This piece joins the end of a robot arm's wrist link to the joint drive that tilts the claw. Four a year, indoors.

Datum: the joint's axis, and the outer side face of the link's tube.

- Tube: 40 mm high; it ends 35 mm from the axis.
- Four hollow dowels stand 2.7 mm out of its side, 8.97 mm across, at 49 and 89 mm from the axis and 11.5 mm to either side. An M5 screw comes through each.
- Drive output, on the far side: 54 mm across, with twelve M3 threads on a 40 mm circle. It must be centred.
- A cable tube's flange centres from the tube side with a 27.94 mm spigot. It lies under the same screws.
- Cover: inside radius 45 mm about the axis, inside face 11.5 mm from the tube.
- Torque: 24 N m rated, 54 peak. Claw and load: 4.5 kg.

The plate must pass 54 N m from a round flange to a slim tube within 11.5 mm. I make it 8 mm thick in 7075-T6, whose strength also suits the short threads.

Round the axis it has a 32 mm radius, 5 mm more than the output. From there it tapers to a tongue as wide as the tube. A recess 2 mm deep centres the output, and a 28 mm bore takes the cable flange's spigot. Twelve 3.4 mm holes pass the shared screws.

On the tube side four 9 mm seats, 3 mm deep, fit the hollow dowels. These carry the torque, so it doesn't depend on friction: 54 N m over four dowels at a 23 mm radius is 585 N each, or 24 MPa on 2.7 mm of seat. The M5 threads run through the remaining 5 mm.

The blank is laser-cut, then milled from both faces, because the seats on either side must share one position.

The model, in build123d:

```python
"""Wrist tip plate. The joint's axis stands at x = 275, y = 0, and the tube runs from it toward x = 0.
The tube's outer side face is z = 68; the plate lies on it and reaches up to z = 76, where the drive's output sits.
"""

import math
from types import SimpleNamespace
from build123d import *

CLEAR = {3: 3.4, 4: 4.5, 5: 5.5, 6: 6.6, 8: 9}
LEAD_IN = 0.5
LARGE = SimpleNamespace(
    name="Large", gear="Large", size=32, ratio=160, gear_rated=137, rated=137, peak=372, reducer_grams=(3060, 900, 400), plate=11.5, rim_t=9, flange_screw=30,
    flange=147, flange_t=11, pcd=132, screw=5, body=115, depth=32.5, out_z=25, in_z=-39.5, bore=36, shaft=44,
    out_d=97, out_pcd=72, out_screw=5, in_d=54, in_pcd=45, in_screw=4, in_length=25,
    stator=100, stack=15, wound=27, gap_d=75, rotor_bore=62, rim=2.5, torque=2.4, rpm=850, motor_grams=(505, 177),
    brake=24, brake_torque=2, brake_grams=(350, 25), standoff=30, lead=4, lead_r=43, lead_deep=0)
MEDIUM = SimpleNamespace(
    name="Medium", gear="Medium", size=25, ratio=160, gear_rated=67, rated=67, peak=176, reducer_grams=(1428, 420, 200), plate=7.5, rim_t=9, flange_screw=25,
    flange=115, flange_t=9, pcd=102, screw=4, body=90, depth=27.5, out_z=21, in_z=-33.5, bore=29, shaft=35,
    out_d=76, out_pcd=57, out_screw=4, in_d=42, in_pcd=35.5, in_screw=3, in_length=20,
    stator=70, stack=10, wound=20, gap_d=51, rotor_bore=40, rim=2, torque=0.75, rpm=1750, motor_grams=(192, 72),
    brake=14, brake_torque=0.8, brake_grams=(170, 20), standoff=20, lead=4, lead_r=28.5, lead_deep=0)
SMALL = SimpleNamespace(
    name="Small", gear="Small", size=17, ratio=120, gear_rated=24, rated=24, peak=54, reducer_grams=(680, 200, 120), plate=7.5, rim_t=6, flange_screw=20,
    flange=84, flange_t=7, pcd=74, screw=3, body=64, depth=28.5, out_z=20, in_z=-35.5, bore=19, shaft=24,
    out_d=54, out_pcd=40, out_screw=3, in_d=32, in_pcd=25.5, in_screw=3, in_length=20,
    stator=60, stack=10, wound=19, gap_d=43, rotor_bore=33, rim=1.8, torque=0.5, rpm=2000, motor_grams=(138, 54),
    brake=14, brake_torque=0.8, brake_grams=(170, 20), standoff=20, lead=3, lead_r=28.5, lead_deep=4)
REDUCER_SCREWS = 12
PILOT = 2  # depth to which a link's plate takes the reducer's output
REAR_WALL = 7.5
BRAKE_FLANGE_T = 2
ENCODER_T = 2
READER_T = 1
READER_GAP = 0.5
ENCODER_HUB = SimpleNamespace(boss=4, nose=21, nose_long=3, stop=0.5, neck=5.5, lip=0.8, screw=2, screw_long=5)
BOARD_T = 1.6
LINER_HEAD = 4
for m in (LARGE, MEDIUM, SMALL):
    m.ring_front = m.in_z - 0.5
    m.ring_back = m.ring_front - m.stack - 4
    m.wall_front = m.ring_back - 5
    m.wall_back = m.wall_front - REAR_WALL
    m.board_z = m.wall_back - BRAKE_FLANGE_T - m.standoff
    m.encoder_z = m.board_z + READER_T + READER_GAP + ENCODER_T
    m.tail_z = m.encoder_z + ENCODER_HUB.stop
    m.output_encoder_z = m.board_z - BOARD_T - READER_T - READER_GAP - ENCODER_T
    m.liner_end = m.output_encoder_z - ENCODER_HUB.boss + ENCODER_HUB.lip
    m.liner_root = m.out_z - PILOT + 3
    m.liner_rim = m.out_pcd + 2 * m.out_screw + 2
    m.out_thread = 1.5 * m.out_screw
LINK_PLATE = 8
CORE_WIDE = 60
CORE_END = 14
CORE_SPACER = SimpleNamespace(d=12, hole=12.1, spigot=9, seat=3, proud=1)
WRIST = SimpleNamespace(
    length=275, r=(57, 47), high=81.5, edges=(10, 11), seam=None, core=(50, 240), core_high=40, bolt_y=11.5, grip=40, plates=(-1, 1), rims=(SMALL.flange / 2 + 2, SMALL.out_d / 2 + 5),
    screws=(131, 153), openings=((0, SMALL.flange + 3, "low"), (275, SMALL.body + 3, "high")))
UP = (Align.CENTER, Align.CENTER, Align.MIN)


def bolt_circle(pcd, count, start=0):
    angles = [math.radians(start + 360 * k / count) for k in range(count)]
    return [(pcd / 2 * math.cos(a), pcd / 2 * math.sin(a)) for a in angles]


def rounds(points, d, low, high, mode=Mode.ADD, on=Plane.XY):
    """Cylinders from low to high over a plane."""
    with Locations(*[on.location * Pos(x, y, min(low, high)) for x, y in points]):
        Cylinder(d / 2, abs(high - low), align=UP, mode=mode)


def holes(points, d, low, high, on=Plane.XY):
    rounds(points, d, low, high, Mode.SUBTRACT, on)


def lead_in(points, d, face, into):
    """The chamfer at the mouth of a bore; into is 1 if the bore runs up from the face, else -1."""
    with Locations(*[Pos(x, y, face) * Rot(90 - 90 * into, 0, 0) for x, y in points]):
        Cone(d / 2 + LEAD_IN, d / 2, LEAD_IN, align=UP, mode=Mode.SUBTRACT)


def belt(r0, r1, length, z):
    """The outline round two circles, at the origin and at length along x."""
    sine = (r0 - r1) / length
    cosine = math.sqrt(1 - sine * sine)
    a, b = (r0 * sine, r0 * cosine), (length + r1 * sine, r1 * cosine)
    with BuildSketch(Plane.XY.offset(z)) as sketch:
        with BuildLine():
            ThreePointArc(a, (-r0, 0), (a[0], -a[1]))
            Line((a[0], -a[1]), (b[0], -b[1]))
            ThreePointArc((b[0], -b[1]), (length + r1, 0), b)
            Line(b, a)
        make_face()
    return sketch.sketch


def output_seat(m, at, face, back):
    """Pilot recess and screw holes for a reducer's output on a plate's face, and the seat of the liner's flange behind it."""
    way = math.copysign(1, back - face)
    holes([at], m.out_d + 0.05, face, face + way * PILOT)
    lead_in([at], m.out_d + 0.05, face, way)
    holes([at], m.shaft + LINER_HEAD, face, back)
    if abs(back - face) > LINK_PLATE:
        holes([at], m.liner_rim + 1, face + way * LINK_PLATE, back)
    holes([(at[0] + x, at[1] + y) for x, y in bolt_circle(m.out_pcd, REDUCER_SCREWS)], CLEAR[m.out_screw], face, back)


CORE_Z, CORE_TOP = LINK_PLATE + CORE_WIDE / 2, LINK_PLATE + CORE_WIDE


def core_bolts(link, end):
    """The four bolts through a core at its root (0) or its tip (1)."""
    first = link.core[end] + CORE_END * (1 - 2 * end)
    return [(x, y) for x in (first, first + link.grip * (1 - 2 * end)) for y in (link.bolt_y, -link.bolt_y)]


def link_plate(link, end, low):
    """The blank of an end plate: round about its axis, with a tongue on the core."""
    bolts, axis = core_bolts(link, end), link.length * end
    reach, side = abs(bolts[-1][0] - axis) - 2, link.plates[end]
    face = CORE_Z + side * CORE_WIDE / 2
    with BuildPart() as plate:
        extrude(Pos(axis, 0, 0) * Rot(0, 0, 180 * end) * belt(link.rims[end], link.core_high / 2, reach, low), amount=LINK_PLATE, dir=(0, 0, 1))
        holes(bolts, 5, low, low + LINK_PLATE)
        holes(bolts, CORE_SPACER.spigot, face, face + side * CORE_SPACER.seat)
    return plate.part


link = WRIST
end = 1
m = SMALL

face, back = (CORE_TOP + LINK_PLATE, CORE_TOP) if end else (0, LINK_PLATE)
with BuildPart() as plate:
    add(link_plate(link, end, min(face, back)))
    output_seat(m, (link.length * end, 0), face, back)

result = plate.part
```
